Each arm of a small toy robot ends in a plain hand that closes the arm's open end. The arm is an ABS tube, 8 mm across at the wrist, with a bore 5.6 mm across that is straight for 3 mm from its end face and then narrows; the hand may reach 6 mm beyond that face, and a child can grip it and pull with 70 N in any direction for 10 s, or drop the robot on it from 0.9 m. With two to a robot, 400,000 are needed a year.

The joint to the arm matters most here, since the hand is what a child pulls. The cap is moulded in ABS like the arm, so solvent cement welds the two. Its spigot is 5.4 mm across and 2.7 mm long, so it stays in the bore's straight part. Less its chamfer, it bonds over π × 5.4 × 2.4 = 41 mm², so 70 N along the arm gives only 1.7 MPa. A sideways pull at the tip puts about 21 MPa on its root.

A cuff 8.6 mm across covers the arm's edge by 0.3 mm a side and hides the joint. The hand itself is 8.2 mm across and 4 mm long, with its end rounded to 0.9 mm for falls and fingers.

Solid, it would sink as it cooled. A 3.2 mm hollow from the spigot's end leaves walls of about 1.1 mm there and 1.2 mm under the crossed grooves in the end face. The hand's side stays 2.5 mm thick, and 2.7 mm at the cuff, since the core has to pass through the spigot. That ring can still sink, so the gate belongs at the cuff's edge, where it can pack the thick part until it sets. Everything draws along one axis, with the parting at the wrist.

The part in build123d (millimetres):

```python
"""Hand cap. About the wrist."""

import math
from build123d import *

UP = (Align.CENTER, Align.CENTER, Align.MIN)
DOWN = (Align.CENTER, Align.CENTER, Align.MAX)
FAR = 40
WALL = 1.2
DRAFT = 1
SEAT_DRAFT = 0.6
SLIP = 0.1
LEAD_IN = 0.3
RING_W = 0.5
ARM_BORE_R = 2.8
HAND_SPIGOT_L = 3
HAND_R, HAND_L, HAND_EDGE_R, CUFF_R, CUFF_H = 4.1, 4, 0.9, 4.3, 0.8


def slope(angle):
    return math.tan(math.radians(angle))


def post(d, length, draft=SEAT_DRAFT):
    """A boss or core pin up from z = 0, d across at its foot and growing by the draft."""
    return Solid.make_cone(d / 2, d / 2 + length * slope(draft), length)


with BuildPart() as hand:
    with Locations(Rot(X=180)):
        add(post(2 * HAND_R, HAND_L, -DRAFT))
    fillet(hand.edges().sort_by(Axis.Z)[0], HAND_EDGE_R)
    Cylinder(CUFF_R, CUFF_H, align=DOWN)
    Cylinder(ARM_BORE_R - SLIP, HAND_SPIGOT_L - LEAD_IN, align=UP)
    chamfer(hand.edges().sort_by(Axis.Z)[-1], LEAD_IN)
    with Locations((0, 0, WALL - HAND_L + RING_W / 2)):
        add(post(2 * (ARM_BORE_R - WALL), FAR), mode=Mode.SUBTRACT)
    with BuildSketch(Plane.XY.offset(-HAND_L)):
        SlotOverall(HAND_R * 1.3, RING_W)
        SlotOverall(HAND_R * 0.7, RING_W, rotation=90)
    extrude(amount=RING_W / 2, mode=Mode.SUBTRACT)

result = hand.part
```
